Crews want to plant a marker pole, or put in a lifting bar, at each front corner of their slope mower. Design the holder.

The bar or pole has a section of 25 × 45 mm and goes in from above, long side fore and aft. When the front of the machine is lifted, a pin put through the bar below the holder presses up on it with 1 kN.

It is fixed to the outer face of an 8 mm steel side plate. Take that face and the ground as datums. The holder's middle lies 452 mm ahead of the frame's origin, around 270 mm above the ground. The side plate's top edge above it rises rearward at about 26°, from 303 mm height at 477 mm ahead of the origin to 327 mm at 427 mm. The holder must stay below that edge. A moving rubber track passes behind and below. Its inner edge lies 20 mm out from the plate's face. Its lugs reach 203 mm above the ground at 452 mm ahead of the origin, and 220 mm at 427 mm.

Rain and mud must fall through. The yearly need is 600.

A bar of 25 × 45 mm that has to slide in, with mud free to drop out, points to a plain open tube. Standard 30 × 50 × 2 mm box tube in S235 has a bore of 26 × 46 mm, which leaves 0.5 mm on each side of the bar. The bore needs no machining.

The 50 mm side lies flat on the side plate. It is welded along both upright edges, each 78 mm long, which is ample for 1 kN. The tube is coated together with the frame.

Both ends are sawn at 27°, close to the slope of the plate's edge above, so the top stays 5 to 6 mm below that edge along its whole length. Because the two cuts are parallel, each saw cut finishes one piece and starts the next, without a wedge of scrap. On its centre line the tube runs from 232 to 310 mm above the ground.

A plain tube wouldn't stop a bar or pole from sliding down through it, and the outer 7.5 mm of its section stands over the track, so it would drop onto the moving lugs. An 11 mm hole therefore runs through the middle of the front and rear walls, 271 mm above the ground, for a 10 mm pin with a clip. It is drilled in one pass and deburred inside, so that the bar still slides. The designer of bar and pole is asked for the same hole in them, fore and aft, 30 mm above their lower end, which then stays over 20 mm clear of the lugs.

The pin goes in from the front, with the tracks at rest, before the bar or pole is let go. Its clip sits within 10 mm behind the tube, where the lugs reach 227 mm above the ground. The clip may reach 30 mm from the pin's middle at most; even hanging down, it then clears the lugs by over 10 mm. This pin can take the 1 kN lift too, at 25 MPa on the two walls, so none is needed below the holder.

The model, in CadQuery:

```python
"""Socket. An open tube beside each corner, for a lifting bar or a marker pole.

The origin lies on the tube's centre line, 232 mm above the ground and 15 mm out from the side plate's face; y points rearward, z up.
"""

import math
import cadquery as cq

SOCKET_W = 30
SOCKET_L = 50
SOCKET_WALL = 2
SOCKET_R = 3
SOCKET_Z = (232, 310)
SOCKET_SLOPE = 27
SOCKET_HOLE = 11  # for a 10 mm pin, which keeps the bar or pole off the track

height = SOCKET_Z[1] - SOCKET_Z[0]
rise = SOCKET_L * math.tan(math.radians(SOCKET_SLOPE))

bore = (
    cq.Workplane("XY", origin=(0, 0, -30))
    .rect(SOCKET_W - 2 * SOCKET_WALL, SOCKET_L - 2 * SOCKET_WALL)
    .extrude(height + 60)
    .edges("|Z")
    .fillet(SOCKET_R - SOCKET_WALL)
)

# side view, with both ends on the slope
side = (
    cq.Workplane("YZ")
    .polyline([
        (-SOCKET_L, -rise),
        (SOCKET_L, rise),
        (SOCKET_L, height + rise),
        (-SOCKET_L, height - rise),
    ])
    .close()
    .extrude(SOCKET_W, both=True)
)

# fore and aft, through both walls
pin_hole = (
    cq.Workplane("XZ", origin=(0, 0, height / 2))
    .circle(SOCKET_HOLE / 2)
    .extrude(SOCKET_L / 2 + 1, both=True)
)

socket = (
    cq.Workplane("XY", origin=(0, 0, -30))
    .rect(SOCKET_W, SOCKET_L)
    .extrude(height + 60)
    .edges("|Z")
    .fillet(SOCKET_R)
    .cut(bore)
    .intersect(side)
    .cut(pin_hole)
)

result = socket
```
